At the back of a servo motor, one part must hold the rear bearing inside and carry an encoder and its housing outside. Measured from the frame's rear face, with x to the right and y up as seen from the motor's front, the frame gives a 122 H7 register 5.5 deep and four M5 bolts at (58, 36) and every quarter turn; the 20 x 47 x 14 bearing lies from 13 inside to 1 outside and must slide, pushed inward with 90 N by a wave washer 46.6 across and 2.2 high; a 30 mm coupling turns in the centre; the encoder rests 8.5 outside on a 50.96 spigot with two M3 screws at radius 30, at 45° and 225°; its housing rests 6 outside on a 74 register with M4 screws at (±37, ±24); and live solder ends, 6.9 inside at radius 47, need 3 of air. Tools for the M8 mounting screws pass the corners of the 130 square on a 145 circle. The bearing load is 490 N, washing must not get in, and 20,000 are made a year.

Two sets of seats lie back to back on a thin plate, which suits a die-casting in A380, turned from both sides.

The plate is 6 mm thick and repeats the frame's notched and finned outline, so tools reach the mounting screws. Inside, a pocket leaves 4 mm of floor, stiffened by six ribs. The bearing hub is 54 mm across and its seat is 47.02 mm, so the outer ring can slide. Behind it a shoulder with a 32 mm bore carries the wave washer and leaves 1 mm round the coupling.

Outside, one raised ring does two jobs: its 73.9 mm rim centres the housing and its 51 mm bore centres the encoder, so both follow one turned feature. The M4 threads are blind, so water can't follow them in. They need bosses that rise 3 mm inside, and 6.9 - 3 = 3.9 mm of air is left to the solder ends. The spigot carries an O-ring inside the circle of the bolts.

The part in CadQuery (millimetres):

```python
"""Rear bracket. z = 0 is the frame's rear face, and +z points into the motor."""

import math
import cadquery as cq

SQUARE = 130
MOUNT_PCD = 145
WASHER_SEAT = 18
FRAME_DEPTH = 105.5
BRACKET_DEPTH = 111.5
LEAD_IN = 0.5  # chamfer on bores and spigot
EDGE_BREAK = 0.3  # round both faces of the plate, where a hand meets them
PLAY = 0.1
FRAME_PLAY = 0.02  # the spigot, js7 in the frame's H7 register: it sets the rotor true to the stator
CLEAR = {2: 2.4, 2.5: 2.9, 3: 3.4, 4: 4.5, 5: 5.5}  # clearance holes
PITCH = {2: 0.4, 2.5: 0.45, 3: 0.5, 4: 0.7, 5: 0.8}
LAND, NOTCH_FLOOR_R, NOTCH_FILLET = 42, (MOUNT_PCD - WASHER_SEAT) / 2, 2.5  # the corners are notched for the mounting screws
FIN_GROOVES = [(17, 20, 3.5), (22, 26, 5), (28, 33, 7.5), (35, 40, 11), (-20, -17, 3.5), (-26, -22, 5), (-33, -28, 3.5)]  # from, to, depth
BOX_GROOVES = [(27, 32, 4), (-32, -27, 4)]
GROOVE_R, FIN_R = 1, 0.6
TIE_AT = (58, 36)
TIES = [(TIE_AT[0], TIE_AT[1]), (-TIE_AT[1], TIE_AT[0]), (-TIE_AT[0], -TIE_AT[1]), (TIE_AT[1], -TIE_AT[0])]
REGISTER_D, SPIGOT_H, SPIGOT_BORE = 122, 5, 116
RING_GROOVE_D = 119.6
RING_GROOVE_W = 2.1
RING_GROOVE_AT = 1.2
CORE_DRAFT = 3
RIB_W = 3
BRACKET_T, BRACKET_DRAFT = BRACKET_DEPTH - FRAME_DEPTH, 2
REAR_BEARING = (20, 47, 14)
REAR_DEPTH = 92.5
WAVE_H = 2.2
REAR_HUB_D, REAR_HUB_H, REAR_BORE, REAR_POCKET, REAR_FLOAT = 54, 12, 32, 2, 0.02  # the outer ring slides in its seat
EAR_BOSS_H, EAR_TAP = 3, 5.9  # the housing's screws end in blind holes
PAD_D, PAD_H, PAD_BORE = 74, 2.5, 51  # centres the housing outside and the encoder inside
STUB_DEPTH = REAR_DEPTH + REAR_BEARING[2]
EAR_D = 9.6
EARS = [(x, y) for x in (-37, 37) for y in (-24, 24)]
BASE_EAR_R = 30
BASE_EAR_ANGLES = (135, 315)


def polar(r, degrees):
    return r * math.cos(math.radians(degrees)), r * math.sin(math.radians(degrees))


def lean(height, degrees):
    return height * math.tan(math.radians(degrees))


def turned(*corners):
    """A round piece, from the corners (radius, z) of its half section."""
    return cq.Workplane("XZ").polyline(corners).close().revolve(360, (0, 0, 0), (0, 1, 0))


def spigot_corners(z, way):
    """The spigot that enters the frame, from its root at z, with its O-ring groove."""
    r, floor, far = (REGISTER_D - FRAME_PLAY) / 2, RING_GROOVE_D / 2, RING_GROOVE_AT + RING_GROOVE_W
    steps = [(r, 0), (r, RING_GROOVE_AT), (floor, RING_GROOVE_AT), (floor, far), (r, far), (r, SPIGOT_H - LEAD_IN), (r - LEAD_IN, SPIGOT_H)]
    return [(radius, z + way * h) for radius, h in steps]


def corner_notch():
    """Its arcs (x, y, radius, from angle, to angle), counterclockwise round the section."""
    near = LAND + NOTCH_FILLET
    far = math.sqrt((NOTCH_FLOOR_R + NOTCH_FILLET) ** 2 - near**2)
    angle = math.degrees(math.atan2(near, far))
    return [
        (far, near, NOTCH_FILLET, 270, 180 + angle),
        (0, 0, NOTCH_FLOOR_R, angle, 90 - angle),
        (near, far, NOTCH_FILLET, 270 - angle, 180),
    ]


def finned_side(grooves):
    """The arcs of the side that faces +x, from one corner notch to the next."""
    tip = SQUARE / 2 - FIN_R
    arcs = [(tip, -LAND + FIN_R, FIN_R, -90, 0)]
    for start, end, depth in sorted((-end, -start, depth) for start, end, depth in grooves):
        floor = SQUARE / 2 - depth + GROOVE_R
        arcs += [
            (tip, start - FIN_R, FIN_R, 0, 90),
            (floor, start + GROOVE_R, GROOVE_R, 270, 180),
            (floor, end - GROOVE_R, GROOVE_R, 180, 90),
            (tip, end + FIN_R, FIN_R, -90, 0),
        ]
    return arcs + [(tip, LAND - FIN_R, FIN_R, 0, 90)]


def frame_outline(z, inset):
    """The finned section that frame and rear bracket share, drawn in by inset."""
    points = []
    for turn, grooves in ((0, FIN_GROOVES), (90, BOX_GROOVES), (180, FIN_GROOVES), (270, BOX_GROOVES)):
        c, s = polar(1, turn)
        for x, y, radius, start, end in finned_side(grooves) + corner_notch():
            r = radius - inset if end > start else radius + inset
            arc = []
            for angle in (start, (start + end) / 2, end):
                dx, dy = polar(r, angle)
                arc.append((c * (x + dx) - s * (y + dy), s * (x + dx) + c * (y + dy)))
            points.append(arc)

    path = cq.Workplane("XY", origin=(0, 0, z)).moveTo(*points[0][0])
    last = points[0][0]
    for start, middle, end in points:
        if math.dist(last, start) > 0.001:
            path = path.lineTo(*start)
        path = path.threePointArc(middle, end)
        last = end
    return path.close().val()


def drilled_depth(d, tapped):
    return tapped + 2 * PITCH[d]


def tapped_hole(d, tapped):
    """A blind thread from z = 0 along +z, with the rest of its core hole and the drill's point."""
    core, deep = (d - PITCH[d]) / 2, drilled_depth(d, tapped)
    return turned((0, 0), (d / 2, 0), (d / 2, tapped), (core, tapped), (core, deep), (0, deep + lean(core, 20)))


def bracket_bore_corners():
    seat, floor = (REAR_BEARING[1] + REAR_FLOAT) / 2, FRAME_DEPTH - STUB_DEPTH - WAVE_H
    return [(seat + LEAD_IN, REAR_HUB_H), (seat, REAR_HUB_H - LEAD_IN), (seat, floor), (REAR_BORE / 2, floor), (REAR_BORE / 2, -BRACKET_T)]


def bracket_pad_corners():
    outer, inner, top, edge = (PAD_D - PLAY) / 2, PAD_BORE / 2, -BRACKET_T - PAD_H, 0.3
    return [(outer, -BRACKET_T), (outer, top + edge), (outer - edge, top), (inner + edge, top), (inner, top + edge), (inner, -BRACKET_T)]


def encoder_screws():
    """Where the encoder's ears lie on the bracket, which sees them mirrored."""
    return [polar(BASE_EAR_R, 180 - angle) for angle in BASE_EAR_ANGLES]


def bracket_plate():
    """The drafted plate, with the edges of both faces broken."""
    sections = [
        (0, EDGE_BREAK),
        (-EDGE_BREAK, lean(EDGE_BREAK, BRACKET_DRAFT)),
        (-BRACKET_T + EDGE_BREAK, lean(BRACKET_T - EDGE_BREAK, BRACKET_DRAFT)),
        (-BRACKET_T, lean(BRACKET_T, BRACKET_DRAFT) + EDGE_BREAK),
    ]
    return cq.Workplane(obj=cq.Solid.makeLoft([frame_outline(z, inset) for z, inset in sections], True))


def bracket_body():
    hub, wall = REAR_HUB_D / 2, SPIGOT_BORE / 2
    bracket = bracket_plate()

    # spigot, bearing hub and the ribbed pocket between them
    bracket = bracket.union(turned((0, 0), *spigot_corners(0, 1), (hub + 1, SPIGOT_H), (hub + 1, REAR_HUB_H), (0, REAR_HUB_H)))
    slope = lean(REAR_HUB_H + REAR_POCKET, CORE_DRAFT)
    pocket = turned((hub, REAR_HUB_H), (hub + slope, -REAR_POCKET), (wall - slope, -REAR_POCKET), (wall + slope, REAR_HUB_H))
    bracket = bracket.cut(pocket.faces("<Z").edges().fillet(1.5))

    rib_h = REAR_POCKET + 0.5
    foot = RIB_W / 2 + lean(rib_h, 2 * CORE_DRAFT)
    rib = (
        cq.Workplane("YZ", origin=(hub - 0.5, 0, 0))
        .polyline([(-RIB_W / 2, 0), (-foot, -rib_h), (foot, -rib_h), (RIB_W / 2, 0)])
        .close()
        .extrude(wall - hub + 1)
    )
    for i in range(6):
        bracket = bracket.union(rib.rotate((0, 0, 0), (0, 0, 1), 60 * i))

    boss_h = EAR_BOSS_H + REAR_POCKET + 0.5
    for x, y in EARS:
        boss = cq.Solid.makeCone(EAR_D / 2, EAR_D / 2 - 0.5, boss_h, cq.Vector(x, y, EAR_BOSS_H - boss_h))
        bracket = bracket.union(cq.Workplane(obj=boss))

    bracket = bracket.union(turned(*bracket_pad_corners()))
    bracket = bracket.cut(turned((0, REAR_HUB_H), *bracket_bore_corners(), (0, -BRACKET_T)))

    bracket = bracket.cut(cq.Workplane("XY").pushPoints(TIES).circle(CLEAR[5] / 2).extrude(SQUARE, both=True))
    for x, y in EARS:
        bracket = bracket.cut(tapped_hole(4, EAR_TAP).translate((x, y, -BRACKET_T)))
    return bracket.cut(cq.Workplane("XY").pushPoints(encoder_screws()).circle(3 / 2).extrude(SQUARE, both=True))


result = bracket_body()
```
